- Guides a drone's battery to its contacts and separates it from the main circuit board.
- Datum: body centre in the seam plane; y forward, z down.
- Battery: 28 mm wide, 12.4 mm thick, lower face at z 3.2; slides in along y from the rear and stops with its front at y 23.4.
- Board above the belly: solder face at z 6, holes at (±17.8, ±17.6), with bosses for 1.4 mm tapping screws behind it.
- Two contact blades, 0.5 x 3.2 mm, at (2.5, 19.4) and (6.5, 19.4), reach from the board to z −1. Their housing stands 1.4 mm off the board.
- Soldered leads, up to 0.8 mm thick, lie on the board at x ±18.9, y ±4.6 to ±13.4.
- Takes a firm hand push at the front, and the knocks of a 25 g battery when dropped.
- 200,000 a year.

A shallow trough open at the rear does the whole job: floor, two side walls and a front wall that stops the battery. All are about 1 mm thick. The sides leave 0.25 mm of play each, enough to slide without missing the contacts.

Four ears reach out to the board's holes. Each carries a 3.3 mm spacer that holds the floor 1.55 mm off the solder face, which clears the contact housing. One screw through each ear clamps tray and board together, so the board needs no fixing of its own. Between the ears the sides stay narrow and leave the soldered leads free.

Two slots, 1.4 mm wide, let the contact blades through.

It is moulded in ABS with draft on walls and spacers. Everything lies along one pull, so the mould opens without slides.

The model, in build123d:

```python
"""Battery tray."""

import math
from build123d import *

DRAFT = 1
CLEAR_D = 1.6
BOSS_D = 3.3
BOARD_Z = 6
BOARD_SCREW = (17.8, 17.6)
PACK_W = 28
PACK_TOP = 3.2
PACK_FRONT = 23.4
PACK_PLAY = 0.25
TRAY_T, TRAY_REAR, TRAY_WALL_Z = 1, -24.5, -4.5
TRAY_Z, BAY_X = PACK_TOP + PACK_PLAY, PACK_W / 2 + PACK_PLAY
TRAY_EAR_Z = TRAY_Z - 0.2
CONTACT_X, CONTACT_Y, CONTACT_PITCH, CONTACT = 4.5, 19.4, 4, (0.5, 3.2, 7)  # blade: thickness, width, reach


def lean(height, degrees=DRAFT):
    return abs(height) * math.tan(math.radians(degrees))


def pin(d, tip, root, degrees=DRAFT):
    """A boss or core pin along z: d across at its tip, wider by the draft at its root."""
    return Solid.make_cone(d / 2, d / 2 + lean(root - tip, degrees), abs(root - tip), Plane((0, 0, tip), (1, 0, 0), (0, 0, root - tip)))


def block(x, y, tip, root, r=0.0, degrees=DRAFT):
    """A rib, pad or pocket along z: x and y are its extents at its tip; it widens by the draft toward its root."""
    with BuildPart() as part:
        for z, more in ((tip, 0), (root, lean(root - tip, degrees))):
            with BuildSketch(Plane.XY.offset(z)), Locations((sum(x) / 2, sum(y) / 2)):
                sizes = (abs(x[1] - x[0]) + 2 * more, abs(y[1] - y[0]) + 2 * more)
                RectangleRounded(*sizes, r + more) if r else Rectangle(*sizes)
        loft(ruled=True)
    return part.part


def span(width, middle=0.0):
    return middle - width / 2, middle + width / 2


def contact_pins():
    return [(CONTACT_X + side * CONTACT_PITCH / 2, CONTACT_Y) for side in (1, -1)]


top = TRAY_Z + TRAY_T
front = PACK_FRONT + TRAY_T
with BuildPart() as tray:
    add(block(span(2 * (BAY_X + TRAY_T)), (TRAY_REAR, front), TRAY_WALL_Z, top, degrees=0.6))
    with Locations([Rot(0, 0, turn) * Pos(BOARD_SCREW[0], side * BOARD_SCREW[1]) for turn in (0, 180) for side in (1, -1)]):
        add(block((-3, 2), span(4), TRAY_EAR_Z, top, 1.2))
        add(pin(BOSS_D, BOARD_Z, top - 0.2))
        Hole(CLEAR_D / 2, 20)
    add(block(span(2 * BAY_X), (TRAY_REAR - 2, PACK_FRONT + 0.02), TRAY_Z, TRAY_WALL_Z - 1, degrees=0.6), mode=Mode.SUBTRACT)
    with Locations(contact_pins()):
        add(block(span(1.4), span(CONTACT[1] + 1), top + 1, TRAY_Z - 1), mode=Mode.SUBTRACT)

result = tray.part
```
